- Closes the front of a 40 mm air cylinder, guides and seals its rod, and leads return air into the chamber. 3,000 a year.
- Datum: the joint face with the barrel; forward is positive.
- Barrel: 54 mm square, bore 40 mm, with a 1.2 mm lead-in. Its air channel, 3.2 mm, lies 24 mm from the axis, 25° from the top.
- Switches slide in from the front along slots 15 mm apart on three sides, 6.5 mm wide inside.
- A piston cushion, 22 to 28 mm across, lands at −3.5 mm with about 3 kN. Air must still get past.
- Four sleeve nuts on a 38 mm square: heads 12 x 4.5 mm, shanks 8.5 mm. Heads stay below the mounting face at +15 mm.
- The customer's plate centres on 35 mm.
- Rod 15.95 mm; bought bush 22 x 20 mm; rod seal for a groove 21 x 4.5 mm.
- Bought O-rings at the joint: 37.5 x 1.5 mm in the barrel's bore, 4 x 1.5 mm round the mouth of its air channel.
- 10 bar, dust, oil mist.

Air has to get from the channel outside the bore to a chamber inside it, so it must climb into the cover and come back down. I use three straight drillings: one leans in from the channel, one leans out from the spigot's face, and both meet the foot of a third from the front, which a 4 mm ball closes.

The spigot is 3.5 mm long and 39.92 mm across. Its O-ring groove starts 0.7 mm from the joint, so that the ring seals beyond the barrel's lead-in. The bush goes in from behind against a shoulder. In front of that, the boss holds the seal's groove behind an 18.5 mm mouth. The boss is 34.85 mm across, to enter the 35 mm hole.

The piece is sawn from solid extruded 6063 bar, 54.5 mm square with the slots already in it, then turned, drilled and anodised. The slots are 0.5 mm wider than the barrel's, so a switch doesn't catch at the joint.

The part in CadQuery (millimetres):

```python
"""Front cover. Guides and seals the rod; its plugged hole joins the wall channel to the front chamber."""

from math import cos, isclose, radians, sin, tan
import cadquery as cq

BORE = 40
COVER_SIZE = 54.5
SIDE_FLAT, SIDE_R, CORNER_R = 18, 20, 1  # the sides curve in beyond the flat
SLOT_PITCH, SLOT_FLOOR, SLOT_LIP, SLOT_R = 15, 21.7, 25.2, 0.4  # for T-slot proximity switches, 6.1 x 5
COVER_SLOT = (5.6, 7)
COVER_L = 15
SCREW_PITCH = 38
COUNTERBORE_D, COUNTERBORE_DEPTH, COUNTERBORE_MOUTH = 13, 4.7, 13.6
SHANK_HOLE = 8.8
SPIGOT_D, SPIGOT_L, EDGE, FINE_EDGE = BORE - 0.08, 3.5, 0.3, 0.2
GLAND_D = 37.6
GLAND_AT = 0.7
GLAND_W = 1.85
BOSS_D, BOSS_H, BOSS_EDGE, MOUTH_D = 35 - 0.15, 9.5, 1, 18.5  # 35 d11, to centre in a mounting plate
MOUTH_L, WIPER_SEAT_D, WIPER_L = 1.5, 21, 4.5  # the rod seal has a groove of its own
BUSH_D = 22
BUSH_L = 20
AIR_ANGLE = 25
PLUG_R = 20.7
SPOT_D = 6
SPOT_DEPTH = 0.5
SEAT_D = 3.94
SEAT_DEPTH = 9
AIR_D = 3
CHANNEL_R = 24
RECESS_D = 7
RECESS_DEPTH = 1.2
LINK_SLANT, LINK_L = 38, 8  # from the channel to the front plugged hole
FEED_R, FEED_SLANT, FEED_L = 14.5, 25, 12  # from the front chamber to the plugged hole
BOSS_TOP = COVER_L + BOSS_H
WIPER_Z = BOSS_TOP - MOUTH_L
POINT = tan(radians(31)) / 2  # length of a drill's point for each mm of its diameter


def polar(r, angle=AIR_ANGLE):
    return r * sin(radians(angle)), r * cos(radians(angle))


def slanted(r, angle, z, slant):
    """Start and direction of a drilling that leans away from the axis by slant."""
    return cq.Vector(*polar(r, angle), z), cq.Vector(*polar(sin(radians(slant)), angle), cos(radians(slant)))


CORNERS = [(sx * SCREW_PITCH / 2, sy * SCREW_PITCH / 2) for sx, sy in ((-1, 1), (1, 1), (1, -1), (-1, -1))]
CHANNEL = polar(CHANNEL_R)
FRONT_PLUG = polar(PLUG_R)
FRONT_LINK = slanted(CHANNEL_R, AIR_ANGLE, RECESS_DEPTH, -LINK_SLANT)
FEED = slanted(FEED_R, AIR_ANGLE, -SPIGOT_L, FEED_SLANT)
BUSH_SEAT = [(BUSH_D + 2 * EDGE, -SPIGOT_L), (BUSH_D, EDGE - SPIGOT_L), (BUSH_D, BUSH_L - SPIGOT_L)]


def turned(points):
    """Revolves an outline of (diameter, z) points about z."""
    outline = cq.Workplane("XZ").polyline([(d / 2, z) for d, z in points]).close()
    return outline.revolve(360, (0, 0, 0), (0, 1, 0))


def drilled(start, way, d, depth, lead=0):
    """A blind hole with its drill's point; lead starts it ahead of a slanted face."""
    drill = turned([(0, -lead), (d, -lead), (d, depth), (0, depth + POINT * d)])
    return cq.Workplane(obj=drill.val().moved(cq.Plane(start, normal=way).location))


def outer_section(size, slot, length):
    """The extruded body: plain on top, two sensor slots in each other side."""
    mouth, inside = slot
    outward = (False, True, False)
    body = (
        cq.Workplane("XY")
        .rect(size, 2 * (SIDE_FLAT + SIDE_R))
        .extrude(length)
        .edges("|Z")
        .fillet(SIDE_R)
        .intersect(cq.Workplane("XY").box(2 * size, size, length, centered=(True, True, False)))
        .edges("|Z")
        .edges(">Y or <Y")
        .fillet(CORNER_R)
    )
    cutter = (
        cq.Workplane("XY")
        .box(SLOT_LIP - SLOT_FLOOR, inside, length, centered=outward)
        .edges("|Z")
        .fillet(SLOT_R / 2)
        .union(cq.Workplane("XY").box(size, mouth, length, centered=outward))
    )
    for angle in (180, 270, 360):
        for y in (-SLOT_PITCH / 2, SLOT_PITCH / 2):
            body = body.cut(cutter.translate((SLOT_FLOOR, y, 0)).rotate((0, 0, 0), (0, 0, 1), angle))

    def is_lip(edge):
        c = edge.Center()
        return isclose(abs(2 * min(abs(c.x), abs(c.y)) - SLOT_PITCH), mouth, abs_tol=1e-5)

    return body.edges("|Z").filter(is_lip).fillet(SLOT_R)


def spigot(z, way):
    """A spigot, with the groove for its O-ring, for the face at z."""
    steps = [(0, 0), (SPIGOT_D, 0), (SPIGOT_D, GLAND_AT), (GLAND_D, GLAND_AT), (GLAND_D, GLAND_AT + GLAND_W),
             (SPIGOT_D, GLAND_AT + GLAND_W), (SPIGOT_D, SPIGOT_L - FINE_EDGE), (SPIGOT_D - 2 * FINE_EDGE, SPIGOT_L), (0, SPIGOT_L)]
    return turned([(d, z + way * h) for d, h in steps])


def cover_blank(channel, plug):
    """The body with its spigot, the screw holes, the recess for the passage's O-ring and the spot face for the ball."""
    recess = cq.Workplane("XY").center(*channel).circle(RECESS_D / 2).extrude(RECESS_DEPTH)
    return (
        outer_section(COVER_SIZE, COVER_SLOT, COVER_L)
        .union(spigot(0, -1))
        .copyWorkplane(cq.Workplane("XY", origin=(0, 0, COVER_L)))
        .pushPoints(CORNERS)
        .cboreHole(SHANK_HOLE, COUNTERBORE_D, COUNTERBORE_DEPTH)
        .pushPoints(CORNERS)
        .cskHole(SHANK_HOLE, COUNTERBORE_MOUTH, 118)
        .pushPoints([plug])
        .hole(SPOT_D, SPOT_DEPTH)
        .cut(recess)
    )


cover = (
    cover_blank(CHANNEL, FRONT_PLUG)
    .union(cq.Workplane("XY", origin=(0, 0, COVER_L)).circle(BOSS_D / 2).extrude(BOSS_H))
    .faces(">Z")
    .edges()
    .chamfer(BOSS_EDGE)
    .copyWorkplane(cq.Workplane("XY", origin=(0, 0, BOSS_TOP)))
    .hole(MOUTH_D)
    .cut(turned([(0, -SPIGOT_L), *BUSH_SEAT, (0, BUSH_L - SPIGOT_L)]))
    .cut(cq.Workplane("XY", origin=(0, 0, WIPER_Z - WIPER_L)).circle(WIPER_SEAT_D / 2).extrude(WIPER_L))
    .cut(drilled((*FRONT_PLUG, COVER_L), (0, 0, -1), SEAT_D, SEAT_DEPTH))
    .cut(drilled(*FRONT_LINK, AIR_D, LINK_L, lead=AIR_D / 2))
    .cut(drilled(*FEED, AIR_D, FEED_L, lead=AIR_D / 2))
)

result = cover
```
